- Left and rear walls of a robot's power module; another half closes the 824 x 524 outline.
- Datum: each wall's middle, seen from outside, and heights from the floor.
- Frame rails, top at 529, carry the shell. The left one has M4 threads at 0 and ±320, 22 inside the outer face. A cover below ends at 340.
- Left wall: a battery 250 wide and 140 high slides out, 185 right of the middle, its foot at 361. Ballasts and plugs left of the middle need access. The cover over both has M4 screws at 0 and ±380, heights 378 and 488, and hangs on pins at -240 and 200, height 517.
- Rear wall: two 120 mm fans at ±64, height 438; 22 mm buttons at 172, heights 478 and 420; a 22 mm receiver at -172, height 386; a 32 mm isolator at -172, height 478, with M4 screws 24 to either side.
- An inverter inside makes 230 V, so the shell is earthed: an M5 press-in stud on the rear wall at -172, height 420.
- IP20.
- 100 a year.

The frame carries the battery and the tower, so this is little more than a skin: 1.5 mm 5052, laser-cut, folded at the corner and powder coated. At 100 a year folding avoids any tool, and one laser program cuts every opening.

A 30 mm flange runs along the top of both walls, mitred at the corner. On the left wall it lies on the rail, and the screws go down through it. The lower edge hangs 1 mm clear of the cover.

Two windows of 330 x 150 open the left wall. The right one passes the battery with 3 mm below it and 7 above. The 50 mm pillar between them keeps the wall in one piece and holds the cover's middle screws.

The sheet is too thin for M4 threads, so 5.4 mm holes take clinch nuts. The earth stud is pressed into a 5 mm hole, and the sheet round it is masked from the powder, so that the lug meets bare metal. Each fan breathes through eleven slots, 5 wide and 10 apart, which keep fingers out and leave nearly half its bore open.

The model, in build123d:

```python
"""Rear shell. The left wall with a service opening to each bay, and the rear wall with the air intakes and the panel parts; it stands turned end for end."""

import math
from build123d import *

SIDES = (1, -1)  # left, right
CLEAR = {3: 3.4, 4: 4.5, 5: 5.5, 6: 6.6, 8: 9, 10: 11, 12: 13}  # clearance holes by thread


def grid(dx, dy, x=0, y=0):
    """The corners of a rectangle dx by dy about x, y."""
    return [(x + i * dx / 2, y + j * dy / 2) for j in SIDES for i in SIDES]


def row(count, pitch, x=0, y=0):
    """Evenly spaced points along X about x, y."""
    return [(x + (k - (count - 1) / 2) * pitch, y) for k in range(count)]


COVER_Z = 230
COVER_H = 110
SHELL_L, SHELL_W, SHELL_Z, SHELL_T, SHELL_FLANGE = 824, 524, COVER_Z + COVER_H + 1, 1.5, 30
RAIL_TOP = 529
SHELL_TOP, SHELL_SCREWS = RAIL_TOP + SHELL_T, row(3, 320, y=-240)
FAN_Y = 64
FAN_Z = 438
FAN_BORE = 115
FAN_PITCH = 105
VENT_W = 5
VENT_PITCH = 10
HATCH_Z, HATCH_WINDOW, HATCH_WINDOW_X = 433, (330, 150, 8), 190
HATCH_SCREWS = [p for side in SIDES for p in row(3, 380, y=HATCH_Z + side * 55)]
HATCH_PINS = [(-240, 517), (200, 517)]
STOP_HOLE_D = 22.3
PANEL_Y = 172
PANEL_Z = 478
RESET_Z = 420
ISOLATOR_D = 32
ISOLATOR_SCREW_PITCH = 48
RECEIVER_AT = (-PANEL_Y, 386)  # of the door guard's radio, on the rear wall
CLINCH_HOLE = 5.4
STUD_D = 5
SHELL_STUD = (-PANEL_Y, RESET_Z)
FAN_SCREWS = [p for side in SIDES for p in grid(FAN_PITCH, FAN_PITCH, side * FAN_Y, FAN_Z)]
ISOLATOR_SCREWS, REAR_BUTTONS = row(2, ISOLATOR_SCREW_PITCH, -PANEL_Y, PANEL_Z), [(PANEL_Y, PANEL_Z), (PANEL_Y, RESET_Z)]
UP = (Align.CENTER, Align.CENTER, Align.MIN)
CUT = Mode.SUBTRACT
SIDE_VIEW, END_VIEW = Plane.XZ, Plane.YZ  # sketches in x, z and in y, z


def rod(d, low, high, points=((0, 0),), plane=Plane.XY, mode=Mode.ADD):
    """Round bars, or with CUT holes, between two heights over a plane, in the piece being built."""
    with Locations(*[plane.location * Pos(x, y, low) for x, y in points]):
        Cylinder(d / 2, high - low, align=UP, mode=mode)


def holes(d, low, high, points=((0, 0),), plane=Plane.XY):
    rod(d, low, high, points, plane, CUT)


def slab(length, width, low, high, radius=0, points=((0, 0),), plane=Plane.XY, mode=Mode.ADD):
    """Rounded rectangular blocks, or with CUT pockets, between two heights over a plane."""
    with BuildSketch() as outline:
        with Locations(*points):
            RectangleRounded(length, width, radius) if radius else Rectangle(length, width)
    extrude(plane.offset(low) * outline.sketch, high - low, dir=plane.z_dir, mode=mode)


def prism(points, low, high, radius=0, plane=Plane.XY, mode=Mode.ADD):
    """A polygon with rounded corners, between two heights over a plane."""
    with BuildSketch() as outline:
        Polygon(*points, align=None)
        if radius:
            fillet(outline.vertices(), radius)
    extrude(plane.offset(low) * outline.sketch, high - low, dir=plane.z_dir, mode=mode)


def folded(points, thickness, radius=None):
    """The section of a bent sheet whose middle runs through the points; the inside radius is one thickness unless given."""
    line, radius = [Vector(p) for p in points], radius or thickness
    ways = [(b - a).normalized() for a, b in zip(line, line[1:])]
    normals = [Vector(-w.Y, w.X) for w in ways]
    mitres = [(a + b) * (thickness / 2 / (1 + a.dot(b))) for a, b in zip([normals[0], *normals], [*normals, normals[-1]])]
    with BuildSketch() as section:
        Polygon(*[p + m for p, m in zip(line, mitres)], *[p - m for p, m in zip(line[::-1], mitres[::-1])], align=None)
        for p, m, a, b in zip(line[1:], mitres[1:], ways, ways[1:]):
            inward = m if a.cross(b).Z > 0 else -m
            fillet(section.vertices().sort_by_distance(p + inward)[0], radius)
            fillet(section.vertices().sort_by_distance(p - inward)[0], radius + thickness)
    return section.sketch


def shell_flange(length, distance):
    """The mitred top flange of a wall that stands at y = -distance."""
    y, z, bend = SHELL_T / 2 - distance, SHELL_TOP - SHELL_T / 2, 2 * SHELL_T
    x, inner = length / 2 - bend - 0.5, SHELL_FLANGE - distance
    with BuildPart() as flange:
        extrude(END_VIEW * folded([(y, z - 2 * bend), (y, z), (inner, z)], SHELL_T), x, both=True)
        for side in SIDES:
            prism([(side * x, bend - distance), (side * x, inner), (side * (x - SHELL_FLANGE + bend), inner)], RAIL_TOP - 1, SHELL_TOP + 1, mode=CUT)
    return flange.part


def make_front_shell():
    """The right and the front wall."""
    x, y = (SHELL_L - SHELL_T) / 2, (SHELL_W - SHELL_T) / 2
    with BuildPart() as shell:
        extrude(Plane.XY.offset(SHELL_Z) * folded([(-SHELL_L / 2, -y), (x, -y), (x, SHELL_W / 2 - SHELL_T)], SHELL_T), SHELL_TOP - 2 * SHELL_T - SHELL_Z, dir=(0, 0, 1))
        add(shell_flange(SHELL_L, SHELL_W / 2))
        add(shell_flange(SHELL_W, SHELL_L / 2), rotation=(0, 0, 90))
        holes(CLEAR[4], RAIL_TOP, SHELL_TOP, SHELL_SCREWS)
    return shell.part


inner, outer, long_wall = SHELL_L / 2 - 5, SHELL_L / 2, SIDE_VIEW.offset(SHELL_W / 2)
with BuildPart() as shell:
    add(make_front_shell())
    with BuildSketch(END_VIEW.offset(inner)):  # intake grilles over the fans
        for x, _ in row(11, VENT_PITCH):
            with Locations(*row(2, 2 * FAN_Y, x, FAN_Z)):
                SlotOverall(round(2 * math.sqrt((FAN_BORE / 2 - 2) ** 2 - x * x)), VENT_W, rotation=90)
    extrude(amount=outer - inner, mode=CUT)
    slab(*HATCH_WINDOW[:2], -SHELL_T, 0, HATCH_WINDOW[2], row(2, 2 * HATCH_WINDOW_X, y=HATCH_Z), long_wall, CUT)
    holes(CLINCH_HOLE, -SHELL_T, 0, HATCH_SCREWS + HATCH_PINS, long_wall)
    holes(CLEAR[5] + 0.3, inner, outer, FAN_SCREWS, END_VIEW)
    holes(STOP_HOLE_D, inner, outer, [*REAR_BUTTONS, RECEIVER_AT], END_VIEW)
    holes(ISOLATOR_D + 0.5, inner, outer, [(-PANEL_Y, PANEL_Z)], END_VIEW)
    holes(CLINCH_HOLE, inner, outer, ISOLATOR_SCREWS, END_VIEW)
    holes(STUD_D, inner, outer, [SHELL_STUD], END_VIEW)

result = shell.part
```
